A sewer crawler is pulled back by its tether, which hinges on two pivots at the tail. This part is the left pivot, and it also leads the tether's wires from the moving knuckle into the fixed ear. 300 a year.

Distances run outward from the centre plane:
- Knuckle: brass, 11 mm bore from 3.8 to 8.8 mm, with a 0.6 mm chamfer at its mouth. It swings through 77 degrees.
- Ear: 11 mm hole from 9 to 13 mm, then a 13 mm hole outward. The part goes in from outside and must stay put.
- Six wires in a 3.6 mm bundle pass through and must not chafe.
- Of the tether's 1,500 N, about 780 N lands here, across the axis.
- Water at 1 bar stands in the gap between knuckle and ear and must not reach the wires.

One piece has to be hinge pin, seal carrier and wire duct, so I make it a tube turned from 420 bar, harder than the brass that swings on it. The 7 mm bore passes the bundle freely, and both its ends are chamfered for the wires.

The journal is 10.94 mm. A groove in it takes a 1 mm O-ring over a 9.5 mm root. The gap to the knuckle's bore is 0.75 mm, so the ring is squeezed by 25%. In the ear the tube grows to 11.04 mm and is pressed in with retaining compound, which also seals that side. A 12.7 mm flange stops it against the step at 13 mm.

The load acts about 2.6 mm from the ear: 780 × 2.6 = 2,030 N mm on a section modulus of 107 mm³, or 19 MPa. At the groove the ring of metal is 32 mm², so the mean shear is 24 MPa even if all the load crosses it.

The model, in CadQuery:

```python
"""Swivel tube."""

import cadquery as cq

GROOVE = {1: (1.4, 0.75), 1.5: (2.1, 1.15), 2: (2.7, 1.5)}  # O-ring cord: groove width, depth
PLAY = 0.06  # running and slip fits, off the shaft's diameter
TIGHT = 0.04  # press fits, on the shaft's diameter
TAIL_GAP = 9
SWIVEL_TUBE_D = 11
SWIVEL_TUBE_Y = (4, 13)
SWIVEL_SEAL_Y = 6.4


def ring_groove(d, at, cord):
    """Profile of an O-ring groove in a shaft that runs in a bore of d."""
    width, depth = GROOVE[cord]
    top, root = (d - PLAY) / 2, d / 2 - depth
    return [(top, at - width / 2), (root, at - width / 2), (root, at + width / 2), (top, at + width / 2)]


def make_swivel_tube():
    """The left pivot, which takes the wires from the swivel into the fork's ear."""
    r, seat, (tip, floor) = (SWIVEL_TUBE_D - PLAY) / 2, (SWIVEL_TUBE_D + TIGHT) / 2, SWIVEL_TUBE_Y
    profile = [
        (3.5, tip + 0.8), (3.5 + 0.8, tip),
        (r - 0.4, tip), (r, tip + 0.4),
        *ring_groove(SWIVEL_TUBE_D, SWIVEL_SEAL_Y, 1),
        (r, TAIL_GAP), (seat, TAIL_GAP + 0.3), (seat, floor),
        (6.35, floor), (6.35, floor + 0.8),
        (3.5 + 1.2, floor + 0.8), (3.5, floor + 0.8 - 1.2),
    ]
    return cq.Workplane("XZ").polyline(profile).close().revolve(360, (0, 0), (0, 1))


result = make_swivel_tube()
```
